- Clamps a pulley's steel hub along its shaft with one M5 screw in the shaft's end.
- Datum: the hub's outer face.
- Hub: 16 mm bore with a 0.5 lead-in and a keyway running out through the face.
- Shaft: ends 10.5 inside the hub; M5 thread, 13.5 deep.
- Round the bore, six screw heads of 7 mm stand on a 37 circle.
- Clamp force about 5 kN; turns with the shaft at 300 rpm.
- Two in each product, 600 a year.

The shaft stops short of the hub's face, so the screw's force has to bridge a 16 mm hole. A flat washer would do that in bending and could sit off centre. This one has a spigot, 15.94 across and 7 long, that drops into the bore: it centres the screw and makes the middle 10 mm thick. It still ends 3.5 mm before the shaft, so the clamp force always reaches the hub.

The rim is 24 across and 3 thick. It clears the six screw heads by 3 mm and bears on about 180 mm² of the hub's face, 28 MPa at 5 kN. Under the screw's head it is about 150 MPa, which 6061-T6 stands. Turned from bar with a 5.5 hole; the spigot has a lead-in.

The part in FreeCAD (millimetres):

```python
"""Pulley washer."""

import FreeCAD as App
import Part
from FreeCAD import Vector

CLEAR = {3: 3.4, 4: 4.5, 5: 5.5, 6: 6.6}
LEAD_IN = 0.5
FIT = 0.03
STUB_D = 16
WASHER_D, WASHER_T, WASHER_SPIGOT = 24, 3, 7


def turned(points):
    """Revolves (radius, z) points about z."""
    corners = [Vector(r, 0, z) for r, z in points]
    face = Part.Face(Part.makePolygon(corners + corners[:1]))
    return face.revolve(Vector(0, 0, 0), Vector(0, 0, 1), 360)


def washer_outline():
    r = (STUB_D - 2 * FIT) / 2
    return [(r - LEAD_IN, WASHER_SPIGOT), (r, WASHER_SPIGOT - LEAD_IN), (r, 0), (WASHER_D / 2 - LEAD_IN, 0), (WASHER_D / 2, -LEAD_IN), (WASHER_D / 2, -WASHER_T)]


result = turned([(CLEAR[5] / 2, WASHER_SPIGOT), *washer_outline(), (CLEAR[5] / 2, -WASHER_T)])
Part.show(result)
```
